- One of a pair of plates that carry one end of a rear axle on a mobile charger. The two stand 36 apart.
- Datum: the frame pivot, x toward the axle, z up; mm.
- Pivot barrel: 32 across, at (0, 0). Axle tube: 48.3 across, at (235, 0). Both are welded to the plates.
- A damper stands upright between the plates on an M12 bolt at (150, −13). Its spring seat is 62 across, wider than the gap, and begins 26 above that bolt.
- An M12 bolt at (70, −14) holds a cross bar between the two sides.
- Load for a pair: 3.2 kN up at the wheel and, in braking, 1.8 kN rearward at the floor, 150 below the axle. The damper then pushes down with 6.8 kN.
- Salt and spray. 800 a year.

All the joints lie in one plane, so each arm is a flat plate: 6 mm S355, laser-cut. Two plates straddle the damper and load its bolt from both sides.

- The spring seat is too wide to go between the plates. The top edge therefore dips to z = 4 from x = 112 to 189, about 9 below the seat.
- The depth lost there is made up below: the lower edge drops to −44, which leaves 48 at the damper bolt.
- That is the weakest section. In braking the pivot holds 3.6 kN, so each plate bends by 3.6 × 0.15 / 2 = 0.27 kN m. With the bolt hole taken out, the stress is about 143 MPa.
- The plate rises again to go all round the axle tube, for a full weld.
- The 12.2 bolt holes are drilled through the welded pair, so that both plates line up.

CAD program (build123d, mm):

```python
"""Trailing arm. Drawn flat about the pivot: y here is the brief's z, and the thickness runs along z."""

import math
from build123d import *

DECK = 410
REAR_AXLE = 420
AXLE_Z = 150
RAIL_H = 60
RAIL_Z = DECK - RAIL_H
BALL_ZS = (105, 229)
ARM_T = 12
PIVOT_TUBE = 32
SWING_X = 185
EYE_H = 28
FRONT_EYES = ((167, RAIL_Z - EYE_H), (195, BALL_ZS[0] + ARM_T / 2 + EYE_H))  # y and z, top and bottom
DAMPER_L = math.dist(*FRONT_EYES)
REAR_EYES = ((335, RAIL_Z - EYE_H), (335, RAIL_Z - EYE_H - DAMPER_L))  # x and z
STABILISER = (SWING_X + 70, AXLE_Z - 14)
CUT = Mode.SUBTRACT


def outline(plane, corners):
    """A sketch through corners (u, v) or (u, v, radius)."""
    if sum(a[0] * b[1] - a[1] * b[0] for a, b in zip(corners, corners[1:] + corners[:1])) < 0:
        corners = corners[::-1]
    with BuildSketch(plane) as sketch:
        Polygon(*[p[:2] for p in corners], align=None)
        for u, v, r in (p for p in corners if len(p) == 3):
            fillet(sketch.vertices().sort_by_distance((u, v, 0))[0], r)
    return sketch.sketch


def boss(plane, d, depth, centres=((0, 0),), mode=Mode.ADD):
    """Circles, extruded from a plane."""
    with BuildSketch(plane) as sketch:
        with Locations(*centres):
            Circle(d / 2)
    extrude(sketch.sketch, abs(depth), dir=plane.z_dir * math.copysign(1, depth), mode=mode)


def holes(plane, d, depth, centres=((0, 0),)):
    boss(plane, d, depth, centres, CUT)


TUBE_SOCKET = 48.7

axle, eye_at = REAR_AXLE - SWING_X, (REAR_EYES[1][0] - SWING_X, REAR_EYES[1][1] - AXLE_Z)
with BuildPart() as arm:
    extrude(outline(Plane.XY, [(-24, -24, 22), (110, -44, 60), (axle + 38, -44, 36), (axle + 38, 38, 36), (axle - 22, 38, 20), (axle - 46, 4, 12), (112, 4, 30), (20, 24, 30), (-24, 24, 22)]), 6)
    holes(Plane.XY, PIVOT_TUBE + 0.3, 6)
    holes(Plane.XY, TUBE_SOCKET, 6, [(axle, 0)])
    holes(Plane.XY, 12.2, 6, [eye_at, (STABILISER[0] - SWING_X, STABILISER[1] - AXLE_Z)])

result = arm.part
```
